This is the hand of a small desk robot. It does not grip, but a 20 g object can be hung from it, and people may lift the whole robot by it, with 2.8 N. It mounts on the flat end of the arm, 16 × 32 mm, which is the datum. In the middle of that face is an eight-pointed socket, made of two 6 mm squares at 45° to each other and 3 mm deep, in a plate 4.5 mm thick. A 2.4 mm hole runs on through the plate for a 2 × 8 mm tapping screw from inside the arm. The hand must be settable in steps of 45° and stay there. With the arm hanging, the foot lies 45 mm below the datum. The robot is used indoors, and 800 hands are needed a year.

Since nothing has to move, the hand is one rigid piece of PLA: a long octagon 22 mm wide and 6.5 mm thick that ends 30.5 mm from the arm. A 7.5 mm eye takes the hung object, and a 1.2 mm slit from the eye to the tip marks the jaws; a loop must be thicker than that to stay in. The outer edges are rounded to R1.5 for the fingers that will hold it.

It is printed flat, on supports, so that the layers run through the 9.6 mm neck and bending does not part them.

A 5.6 mm square tenon fits the socket every 45°. It is turned on its corner to the plate, so its flats print without support. At 2.8 mm it is 0.2 mm shorter than the socket, so the screw draws the neck's shoulder tight on the arm. The 1.6 mm pilot hole is 7.5 mm deep; the screw enters it by 6.3 mm.

The model, in FreeCAD:

```python
"""Claw. Its neck's shoulder lies on z = 0."""

import math

import FreeCAD as App
import Part
from FreeCAD import Vector

PLAY = 0.2
LEAD_IN = 0.3
PILOT_D = 1.6
PILOT_DEPTH = 7.5
CLAW_W, CLAW_T, CLAW_ROOT, CLAW_TIP, CLAW_CORNER = 22, 6.5, 4, 30.5, (6.5, 8)
CLAW_Z, CLAW_EYE_D, CLAW_SLIT = 16.2, 7.5, 1.2
CLAW_CORNER_R, CLAW_EDGE_R, EYE_EDGE_R = 6, 1.5, 0.7
NECK_D, NECK_L, NECK_BLEND, NECK_R = 9.6, 5.5, 5, 5
WRIST_TENON, WRIST_SOCKET_L = 5.6, 3
WRIST_TENON_L = WRIST_SOCKET_L - PLAY  # so that the screw draws the neck's shoulder tight
TOL = 1e-4


def lead_in_hole(base, direction, d, depth):
    """A hole from the base point along the direction, with a chamfered mouth."""
    mouth = Part.makeCone(d / 2 + LEAD_IN, d / 2, LEAD_IN, base, direction)
    return Part.makeCylinder(d / 2, depth, base, direction).fuse(mouth)


side, (across, along) = CLAW_W / 2, CLAW_CORNER
half = [(side - across, CLAW_ROOT), (side, CLAW_ROOT + along), (side, CLAW_TIP - along), (side - across, CLAW_TIP)]
points = [Vector(-CLAW_T / 2, y, z) for y, z in half + [(-y, z) for y, z in reversed(half)]]
outline = Part.Face(Part.makePolygon(points + points[:1]))
claw = outline.extrude(Vector(CLAW_T, 0, 0))
corners = [e for e in claw.Edges if abs(e.CenterOfMass.x) < TOL]
claw = claw.makeFillet(CLAW_CORNER_R, corners)
rims = [e for e in claw.Edges if abs(abs(e.CenterOfMass.x) - CLAW_T / 2) < TOL]
claw = claw.makeFillet(CLAW_EDGE_R, rims)

# The eye, and the slit between the jaws
eye_r, slit_y = CLAW_EYE_D / 2, CLAW_SLIT / 2
slit_z = CLAW_Z + math.sqrt(eye_r**2 - slit_y**2)  # where the slit leaves the eye
left, right = Vector(-CLAW_T, -slit_y, slit_z), Vector(-CLAW_T, slit_y, slit_z)
eye = Part.Arc(left, Vector(-CLAW_T, 0, CLAW_Z - eye_r), right).toShape()
slit = Part.makePolygon([
    right,
    Vector(-CLAW_T, slit_y, CLAW_Z + CLAW_TIP),
    Vector(-CLAW_T, -slit_y, CLAW_Z + CLAW_TIP),
    left,
])
opening = Part.Face(Part.Wire([eye] + slit.Edges))
claw = claw.cut(opening.extrude(Vector(2 * CLAW_T, 0, 0)))
# The opening's rim, without the two edges between the eye and the slit
rim = [
    e for e in claw.Edges
    if all(abs(abs(v.Y) - slit_y) < TOL for v in e.Vertexes)
    and abs(e.CenterOfMass.z - slit_z) > TOL
]
claw = claw.makeFillet(EYE_EDGE_R, rim)

# The neck, its corner rounded in the profile
corner = Vector(NECK_D / 2, 0, NECK_L)
top = Vector(CLAW_T / 2 - CLAW_EDGE_R, 0, NECK_L + NECK_BLEND)
turn = math.atan2(corner.x - top.x, top.z - corner.z)
tangent = NECK_R * math.tan(turn / 2)
arc_start = corner - Vector(0, 0, tangent)
arc_end = corner + Vector(-math.sin(turn), 0, math.cos(turn)) * tangent
arc_mid = arc_start + Vector(math.cos(turn / 2) - 1, 0, math.sin(turn / 2)) * NECK_R
profile = Part.Wire([
    Part.makeLine(Vector(0, 0, 0), Vector(NECK_D / 2, 0, 0)),
    Part.makeLine(Vector(NECK_D / 2, 0, 0), arc_start),
    Part.Arc(arc_start, arc_mid, arc_end).toShape(),
    Part.makeLine(arc_end, top),
    Part.makeLine(top, Vector(0, 0, top.z)),
    Part.makeLine(Vector(0, 0, top.z), Vector(0, 0, 0)),
])
neck = Part.Face(profile).revolve(Vector(0, 0, 0), Vector(0, 0, 1), 360)

# The tenon stands on a corner, so that its flats print without support
tenon = Part.makeBox(
    WRIST_TENON, WRIST_TENON, WRIST_TENON_L,
    Vector(-WRIST_TENON / 2, -WRIST_TENON / 2, -WRIST_TENON_L),
)
tenon = tenon.makeChamfer(LEAD_IN, [e for e in tenon.Edges if abs(e.CenterOfMass.z + WRIST_TENON_L) < TOL])
tenon.rotate(Vector(0, 0, 0), Vector(0, 0, 1), 45)

claw = claw.fuse(neck).removeSplitter()
claw = claw.fuse(tenon).removeSplitter()
claw = claw.cut(lead_in_hole(Vector(0, 0, -WRIST_TENON_L), Vector(0, 0, 1), PILOT_D, PILOT_DEPTH))

result = claw
Part.show(result)
```
